We need the fixed body of a guided air cylinder, 4,000 a year. Measure x from its rear, y from the middle, z from the mounting face.

A 32 mm piston travels at z 24 between x 12.5 and 53, at 10 bar. Caps with 4.5 mm rims fill 34 mm seats, with shoulders at x 9.2 and 58.8; DIN 472 35 x 1.5 circlips hold them against 3.1 kN. Press-in bushes, 24 x 45, start at x 27.7, y ±39, z 22. Their 20 mm rods reach back to x 2.5. The moving yoke stops at x 75.

Provide a 20 x 43 pattern for M6 screws from above or M8 from below, with 12 mm sleeves sunk 2.6. Rear and side mounting use M6 and 9 mm sleeves sunk 2.1. Each chamber needs top and side G1/8 ports. Size 8 switches clamp in T-slots. Stay within 125 x 55, for -20 to 80 °C.

Three parallel bores and two switch slots all run along the stroke, so I extrude the section in aluminium 6063-T6. At 4,000 a year it can have its own die. Sawn blanks are machined on six sides, the piston bore is honed and everything is anodised.

The body is 73 x 110 x 49 mm. That leaves 2 mm to the yoke and 4 mm outside each bush. Mounting holes at y ±21.5 keep about 2.2 mm of wall to the piston bore.

One 4 mm drilling at z 38.5 links each side port, top port and chamber. The side ports stop 10.8 mm deep, before their drill points, which leaves 1.2 mm to the bush seat.

Seals must not cross sharp edges. The circlip grooves therefore lie in 35 mm mouths ahead of tapered lead-ins, and the bore is relieved to 33 mm as far as x 14.5, past the rear airway. The slots are 5 mm deep, leaving about 4 mm to the bore.

The part in FreeCAD (millimetres):

```python
"""Body."""

import math
import FreeCAD as App
import Part
from FreeCAD import Vector

BORE = 32
BODY_L, BODY_W, BODY_H = 73, 110, 49
BODY_CHAMFER, BODY_EDGE = 0.8, 0.2
AXIS_Z = 24
GUIDE_DROP = 2  # the guides lie below the piston's axis, which leaves room for the airways
GUIDE_Z = AXIS_Z - GUIDE_DROP
GUIDE_PITCH = 78
GUIDE_YS = (-GUIDE_PITCH / 2, GUIDE_PITCH / 2)
GUIDE_ROOM_D = 21.5  # as extruded, behind the bushes
MOUTH = 0.3  # chamfer at the mouths of bores and seats
DRILL_POINT = 118
SLOT_PITCH = 10
SLOT_MOUTH, SLOT_W = 5.3, 6.5  # undercut
SLOT_LIP, SLOT_DEPTH = 1.8, 5
SLOT_R = 0.4
CAP_SEAT_D = 34
CLIP_BORE_D = 35  # a step wider, so that the O-ring passes the groove's edges untouched and a chamfer mill reaches its lead-in
REAR_SEAT_DEPTH, FRONT_SEAT_DEPTH = 9.2, 14.2  # to the shoulders
CAP_FLOAT = 0.2  # between cap and shoulder, so that the circlip goes home at all tolerances
SEAL_LEAD, SEAL_LEAD_ANGLE = 0.4, 30  # a side, at each edge that presses a seal in
RELIEF_D, RELIEF_X = 33, 14.5  # the piston goes in from the rear, and its seal passes the airway's edge untouched
CLIP_T, CLIP_GROOVE_D, CLIP_GROOVE_W = 1.5, 37, 1.7  # the groove is 1.6 H13
PORT_D, PORT_PITCH, PORT_CORE = 9.728, 0.907, 8.8
PORT_THREAD_L, PORT_SINK_D = 7.4, 10.2  # full thread from the sealing face
PORT_TAP_L = PORT_THREAD_L + 2 * PORT_PITCH  # with the lead of a bottoming tap
PORT_XS = (12, 56)  # the rear one drives the yoke out, the front one draws it back
TOP_PORT_Y, TOP_PORT_DEPTH = 26, 11.5
SIDE_PORT_Z, SIDE_PORT_DEPTH = 38.5, 10.8  # ends short of the bush seat below it
AIRWAY_D, AIRWAY_END_Y = 4, 5  # from the side port through the top port into the bore
METRIC = {6: (1, 5), 8: (1.25, 6.8)}
SLEEVES = {6: (9, 6.4, 4, 2.1), 8: (12, 10.3, 5, 2.6)}
MOUNT_XS, MOUNT_PITCH_Y = (24, 44), 43
MOUNT_HOLES = [(x, side * MOUNT_PITCH_Y / 2) for x in MOUNT_XS for side in (-1, 1)]
MOUNT_D, MOUNT_CBORE_D, MOUNT_CBORE_DEPTH = 6.6, 11, 6.8
BASE_THREAD, BASE_THREAD_L, BASE_DRILL_L = 8, 18, 22  # the same holes, tapped from below
FIX_THREAD, FIX_THREAD_L, FIX_DRILL_L = 6, 12, 15  # in the rear face and the plain side
SIDE_FIX_PITCH_Z = 32
SIDE_HOLES = [(x, GUIDE_Z + side * SIDE_FIX_PITCH_Z / 2) for x in MOUNT_XS for side in (-1, 1)]
REAR_FIX_PITCH_Y, REAR_FIX_ZS = 46, (9, 29)  # below the rear airway
REAR_HOLES = [(side * REAR_FIX_PITCH_Y / 2, z) for z in REAR_FIX_ZS for side in (-1, 1)]
BUSH_OD = 24
BUSH_L = 45
BUSH_SEAT_L = BUSH_L + MOUTH  # pressed home on its shoulder, the bush never stands proud
CAP_T = 4.5

ORIGIN = Vector(0, 0, 0)
X_DIR, Y_DIR, Z_DIR = Vector(1, 0, 0), Vector(0, 1, 0), Vector(0, 0, 1)


def point_length(d, angle=DRILL_POINT):
    """Length of a drill's point."""
    return d / 2 / math.tan(math.radians(angle / 2))


def half_section(*corners):
    """The half section of a round piece, from corners given as (diameter, z)."""
    points = [Vector(d / 2, 0, z) for d, z in corners]
    return Part.Face(Part.makePolygon(points + points[:1]))


def drilled_hole(d, depth):
    """What a drill takes away below z = 0."""
    section = half_section((0, 0), (d, 0), (d, -depth), (0, -depth - point_length(d)))
    return section.revolve(ORIGIN, Z_DIR, 360)


def tapped_hole(d, core, thread_l, drill_l, sink_d):
    """What a tapped blind hole takes away below z = 0: countersink, thread, tap drill and point."""
    section = half_section((0, 0), (sink_d, 0), (d, (d - sink_d) / 2), (d, -thread_l), (core, -thread_l),
                           (core, -drill_l), (0, -drill_l - point_length(core)))
    return section.revolve(ORIGIN, Z_DIR, 360)


def seat(d, depth, mouth=MOUTH):
    """What a flat-bottomed seat with a chamfered mouth takes away below z = 0."""
    section = half_section((0, 0), (d + 2 * mouth, 0), (d, -mouth), (d, -depth), (0, -depth))
    return section.revolve(ORIGIN, Z_DIR, 360)


def fixing_hole(size, thread_l, drill_l):
    """A mounting thread with the seat for its centring sleeve."""
    sleeve_d, _, _, seat_depth = SLEEVES[size]
    thread = tapped_hole(size, METRIC[size][1], thread_l - seat_depth, drill_l - seat_depth, size + 2 * MOUTH)
    return seat(sleeve_d, seat_depth).fuse(thread.translated(Vector(0, 0, -seat_depth)))


def seal_lead(d, z):
    """Two corners: the lead-in of a bore d whose edge lies at z."""
    return [(d + 2 * SEAL_LEAD, z), (d, z - SEAL_LEAD / math.tan(math.radians(SEAL_LEAD_ANGLE)))]


def clip_wall(depth):
    """How deep the wall lies that bears the circlip, in a cap seat of that depth."""
    return depth - CAP_FLOAT - CAP_T - CLIP_T


def cap_seat(depth):
    """The seat of an end cap, with the circlip's groove in its wider mouth."""
    outer = -clip_wall(depth)
    inner = outer - CLIP_GROOVE_W
    section = half_section((0, 0), (CLIP_BORE_D + 2 * BODY_EDGE, 0), (CLIP_BORE_D, -BODY_EDGE), (CLIP_BORE_D, outer),
                           (CLIP_GROOVE_D, outer), (CLIP_GROOVE_D, inner), *seal_lead(CAP_SEAT_D, inner),
                           (CAP_SEAT_D, -depth), (0, -depth))
    return section.revolve(ORIGIN, Z_DIR, 360)


def bore_relief():
    """The wider start of the piston's bore, from the rear face on z = 0 to past the airway."""
    lead = seal_lead(BORE, -RELIEF_X)
    section = half_section((0, 0), (RELIEF_D, 0), (RELIEF_D, -RELIEF_X), *lead, (0, lead[-1][1]))
    return section.revolve(ORIGIN, Z_DIR, 360)


def body_outline():
    """Corners (y, z, radius) of the extrusion, anticlockwise."""
    y, c, step = BODY_W / 2, BODY_CHAMFER, (SLOT_W - SLOT_MOUTH) / 2
    flank = [(SLOT_MOUTH / 2, 0), (SLOT_MOUTH / 2, SLOT_LIP), (SLOT_W / 2, SLOT_LIP + step), (SLOT_W / 2, SLOT_DEPTH)]
    slot = flank + [(-across, deep) for across, deep in reversed(flank)]
    slots = [(side * SLOT_PITCH / 2 + across, BODY_H - deep, SLOT_R) for side in (1, -1) for across, deep in slot]
    return [(c - y, 0, 0), (y - c, 0, 0), (y, c, 0), (y, BODY_H - c, 0), (y - c, BODY_H, 0), *slots,
            (c - y, BODY_H, 0), (-y, BODY_H - c, 0), (-y, c, 0)]


def rounded_wire(corners):
    """The closed wire on x = 0 through corners (y, z, radius)."""
    points = [Vector(0, y, z) for y, z, _ in corners]
    bends = []  # start, middle and end of each corner's arc
    for i, (_, _, r) in enumerate(corners):
        p = points[i]
        if r == 0:
            bends.append((p, p, p))
            continue
        back = (points[i - 1] - p).normalize()
        ahead = (points[(i + 1) % len(points)] - p).normalize()
        half = back.getAngle(ahead) / 2
        inward = (back + ahead).normalize()
        reach = r / math.tan(half)
        bends.append((p + back * reach, p + inward * (r / math.sin(half) - r), p + ahead * reach))
    edges = []
    for i, (start, middle, end) in enumerate(bends):
        edges.append(Part.LineSegment(bends[i - 1][2], start).toShape())
        if corners[i][2] > 0:
            edges.append(Part.Arc(start, middle, end).toShape())
    return Part.Wire(edges)


def on_axis(x, way=1):
    """At x on the piston's axis, with the piece's +Z forward (1) or rearward (-1)."""
    return App.Placement(Vector(x, 0, AXIS_Z), App.Rotation(Y_DIR, 90 * way))


def on_guide(x, y):
    return App.Placement(Vector(x, y, GUIDE_Z), App.Rotation(Y_DIR, 90))


def on_top(x, y):
    return App.Placement(Vector(x, y, BODY_H), App.Rotation())


def in_side_port(x):
    return App.Placement(Vector(x, BODY_W / 2, SIDE_PORT_Z), App.Rotation(X_DIR, -90))


def cut_at(shape, tool, placements):
    """The shape less the tool at each of the placements."""
    for placement in placements:
        shape = shape.cut(tool.transformed(placement.toMatrix()))
    return shape


body = Part.Face(rounded_wire(body_outline())).extrude(Vector(BODY_L, 0, 0))
body = body.cut(Part.makeCylinder(BORE / 2, BODY_L, Vector(0, 0, AXIS_Z), X_DIR))
for y in GUIDE_YS:
    body = body.cut(Part.makeCylinder(GUIDE_ROOM_D / 2, BODY_L, Vector(0, y, GUIDE_Z), X_DIR))
deburred = Part.makeBox(BODY_L, BODY_W, BODY_H, Vector(0, -BODY_W / 2, 0))
end_edges = [e for e in deburred.Edges if abs(e.CenterOfMass.x - BODY_L / 2) > 1]
body = body.common(deburred.makeChamfer(BODY_EDGE, end_edges))

# Front face: cap seat and bush seats
body = cut_at(body, cap_seat(FRONT_SEAT_DEPTH), [on_axis(BODY_L)])
body = cut_at(body, seat(BUSH_OD, BUSH_SEAT_L), [on_guide(BODY_L, y) for y in GUIDE_YS])

# Rear face: cap seat, the bore's relief and mounting threads
body = cut_at(body, cap_seat(REAR_SEAT_DEPTH), [on_axis(0, way=-1)])
body = cut_at(body, bore_relief(), [on_axis(0, way=-1)])
body = cut_at(body, fixing_hole(FIX_THREAD, FIX_THREAD_L, FIX_DRILL_L),
              [App.Placement(Vector(0, y, z), App.Rotation(Y_DIR, -90)) for y, z in REAR_HOLES])

# Top face: through holes and ports
body = cut_at(body, seat(MOUNT_CBORE_D, MOUNT_CBORE_DEPTH, BODY_EDGE), [on_top(x, y) for x, y in MOUNT_HOLES])
for x, y in MOUNT_HOLES:
    body = body.cut(Part.makeCylinder(MOUNT_D / 2, BODY_H, Vector(x, y, 0)))
body = cut_at(body, tapped_hole(PORT_D, PORT_CORE, PORT_TAP_L, TOP_PORT_DEPTH, PORT_SINK_D),
              [on_top(x, TOP_PORT_Y) for x in PORT_XS])

# Port side: second pair of ports, and the airways
side_ports = [in_side_port(x) for x in PORT_XS]
body = cut_at(body, tapped_hole(PORT_D, PORT_CORE, PORT_TAP_L, SIDE_PORT_DEPTH, PORT_SINK_D), side_ports)
body = cut_at(body, drilled_hole(AIRWAY_D, BODY_W / 2 - AIRWAY_END_Y), side_ports)

# Underside and plain side: mounting threads
body = cut_at(body, fixing_hole(BASE_THREAD, BASE_THREAD_L, BASE_DRILL_L),
              [App.Placement(Vector(x, y, 0), App.Rotation(X_DIR, 180)) for x, y in MOUNT_HOLES])
body = cut_at(body, fixing_hole(FIX_THREAD, FIX_THREAD_L, FIX_DRILL_L),
              [App.Placement(Vector(x, -BODY_W / 2, z), App.Rotation(X_DIR, 90)) for x, z in SIDE_HOLES])

result = body.removeSplitter()
Part.show(result)
```
